A toy robot has a claw hand at the end of each forearm, the same piece left and right, so 400,000 a year. The forearm ends in a flat face with a 21.9 mm hole through a 1.8 mm wall, crossed by a slot 3.2 mm wide and 25.4 mm long; the forearm is made in two halves that close round the hand, and behind the wall there is room for 28 mm across. The hand holds nothing and doesn't move, but it is what a child grabs: it must stand 67 N pulled sideways, even on a single finger, and must neither turn nor come out.

The worst case is one finger pulled at its tip, about 9 mm above the palm. At 5.5 mm thickness, 67 N × 9 mm over 16 mm³ is about 37 MPa. ABS would be at its limit; polycarbonate bears about 60, and it can be tinted and left see-through. That sum is for a smooth root, though. A sharp corner between finger and palm would more than double the stress there, to over 74 MPa, and polycarbonate this thick cracks from a notch. So each finger stands on a foot 7.6 mm across and runs into it with a 1.5 mm radius: the factor is then about 1.35 and the peak about 50 MPa, within what the material bears. A 1 mm radius would give 57, with little to spare. The foot itself meets the cup in a sharp corner, up to 13 mm below the fingertip, but 67 N × 13 mm over 43 mm³ is only about 20 MPa, and even two and a half times that is 50.

Four fingers with round tips stand about 9 mm above the palm and splay outwards by 11 degrees in both directions. They stand in a symmetric pattern, so one mould serves both hands. The splay means slides in the mould. Three low ribs mark the palm, and the outer two end 0.5 mm short of the fingers' feet.

The hand is held by shape alone. A 21.6 mm neck fills the hole, a flange 27.2 mm across lies behind the wall, and a key 3 mm wide and 24.8 mm long sits in the slot.

A core from the wrist side hollows it to 1.8 mm below the palm. The cup's side wall still reaches about 4 mm near the wrist, where the outside swells past the neck; that costs cooling time.

The model, in CadQuery:

```python
"""Claw. From the wrist's face: a hollow cup with four fingers and a ribbed palm, and a keyed neck and flange for the forearm."""

import math
import cadquery as cq

WALL = 1.8
LUG_W = 3
WRIST_R = 10.8
WRIST_KEY_R = 12.6
WRIST_FLANGE_R = 13.6
CLAW_R, PALM_R, PALM_Z = 13.7, 10.4, 11
PALM_RIBS, PALM_RIB_PITCH, PALM_RIB_L, PALM_RIB_W, PALM_RIB_H = 3, 4, 8, 1.4, 0.5
FINGER_X, FINGER_Y, FINGER_L, FINGER_D, FINGER_SPLAY = 7.8, 6, 10.5, 5.6, 11
FOOT_R, ROOT_R = 3.8, 1.5  # the foot that each finger stands on, and the radius between the two: a sharp root would crack


def outline(corners):
    """A sketch through corners (x, y) or (x, y, radius)."""
    sketch = cq.Sketch().polygon([p[:2] for p in corners + corners[:1]])
    for x, y, *radius in corners:
        if radius:
            sketch = sketch.reset().vertices(cq.selectors.NearestToPointSelector((x, y, 0))).fillet(radius[0])
    return sketch.reset()


def turned(profile):
    """The profile (radius, height) turned about Z."""
    return cq.Workplane("XZ").placeSketch(outline(profile)).revolve(360, (0, 0, 0), (0, 1, 0))


def finger_axes():
    lean = math.tan(math.radians(FINGER_SPLAY))
    return [cq.Plane(origin=(a * FINGER_X, b * FINGER_Y, PALM_Z - 1), normal=(a * lean, b * lean, 1)) for a in (-1, 1) for b in (-1, 1)]


back, r = -WALL - 0.15, FINGER_D / 2
outside = [(0, back - 1.3), (WRIST_FLANGE_R, back - 1.3), (WRIST_FLANGE_R, back - 0.07), (WRIST_R, back), (WRIST_R, 0.05), (CLAW_R, 0.15),
           (CLAW_R - 0.4, 6.5, 7), (PALM_R, PALM_Z, 1.5), (0, PALM_Z)]
part = turned(outside)

finger = turned([(0, -4), (FOOT_R, -4), (FOOT_R, 1), (r, 1.5, ROOT_R), (r - 0.4, FINGER_L, r - 0.6), (0, FINGER_L)])
for axis in finger_axes():
    part = part.union(cq.Workplane(obj=finger.val().moved(axis.location)))

rib = (
    cq.Workplane("XY", origin=(0, 0, PALM_Z - 0.1))
    .placeSketch(cq.Sketch().rect(PALM_RIB_L, PALM_RIB_W).vertices().fillet(0.6).reset())
    .extrude(PALM_RIB_H + 0.1, taper=20)
)
part = part.union(
    cq.Workplane("XY")
    .rarray(1, PALM_RIB_PITCH, 1, PALM_RIBS)
    .eachpoint(lambda loc: rib.val().moved(loc))
)

lugs = cq.Workplane("XY", origin=(0, 0, back - 0.5)).rect(LUG_W, 2 * (WRIST_KEY_R - 0.2)).extrude(1 - back)
part = part.union(lugs)

part = part.cut(turned([(0, back - 2), (WRIST_R - 1.1, back - 2), (WRIST_R - 1.3, PALM_Z - WALL, 1.5), (0, PALM_Z - WALL)]))

result = part
```
